- Spacer between the deck and the roof plate of a robot gripper; six of them carry all that hangs below.
- Deck and roof plate are each 12 mm thick and lie 150 mm apart, face to face. Both can be drilled where the post needs it.
- Load on each: up to 1.1 kN of pull, and 170 N sideways in any direction when the arm accelerates.
- The gripper's own mass counts against the robot's payload.
- Indoors, dry, behind covers.
- 360 a year.

The pull is small; the sideways force decides the shape. A post held at both ends bends in an S, so I want wide ends and little in between.

I mill it from 6061-T6 flat bar, 64 x 15 mm and 150 mm long. A window of 36 x 100 mm leaves two legs 14 mm wide and saves about 145 g a post, close to 0.9 kg on the gripper. At the window's ends, 50 mm from mid-height, 170 N gives 8.5 N m on 1,050 mm³: 8 MPa in the weak direction.

The roof end has three M6 threads and the deck end two, all 16 mm deep. The outer ones are 48 mm apart, which holds the ends square to the plates. The solid 25 mm above and below the window leaves room for the threads and their drill points. Window corners of 9 mm radius suit a stout cutter.

The model, in FreeCAD:

```python
"""Frame post. Stands over each finger, between deck and top plate."""

import FreeCAD as App
import Part
from FreeCAD import Vector

PITCH = {3: 0.5, 4: 0.7, 5: 0.8, 6: 1, 8: 1.25}
CORE = {3: 2.5, 4: 3.3, 5: 4.2, 6: 5, 8: 6.8}  # tap drills
TOP = 795.5  # the top plate's upper face; other heights hang from it
PLATE_T = 12
DECK_Z = TOP - 174
DECK_TOP = DECK_Z + PLATE_T
ROOF_Z = TOP - PLATE_T
POST_W = 64
POST_T = 15
POST_WINDOW = (36, 100)
POST_H, POST_SCREW = ROOF_Z - DECK_TOP, 24
POST_TOPS, POST_FEET = (-POST_SCREW, 0, POST_SCREW), (-POST_SCREW, POST_SCREW)
UP, DOWN = Vector(0, 0, 1), Vector(0, 0, -1)


def hole(shape, d, depth, point, way):
    """Drills into a face that looks along way."""
    return shape.cut(Part.makeCylinder(d / 2, depth, point, -way))


def tapped(shape, m, depth, point, way):
    """A blind thread, drilled three pitches deeper."""
    shape = hole(shape, m, depth, point, way)
    return hole(shape, CORE[m], depth + 3 * PITCH[m], point, way)


post = Part.makeBox(POST_T, POST_W, POST_H, Vector(-POST_T / 2, -POST_W / 2, 0))

width, height = POST_WINDOW
window = Part.makeBox(
    POST_T, width, height, Vector(-POST_T / 2, -width / 2, (POST_H - height) / 2)
)
corners = [e for e in window.Edges if abs(e.BoundBox.XLength - POST_T) < 0.01]
post = post.cut(window.makeFillet(9, corners))

for w in POST_TOPS:
    post = tapped(post, 6, 16, Vector(0, w, POST_H), UP)
for w in POST_FEET:
    post = tapped(post, 6, 16, Vector(0, w, 0), DOWN)

result = post
Part.show(result)
```
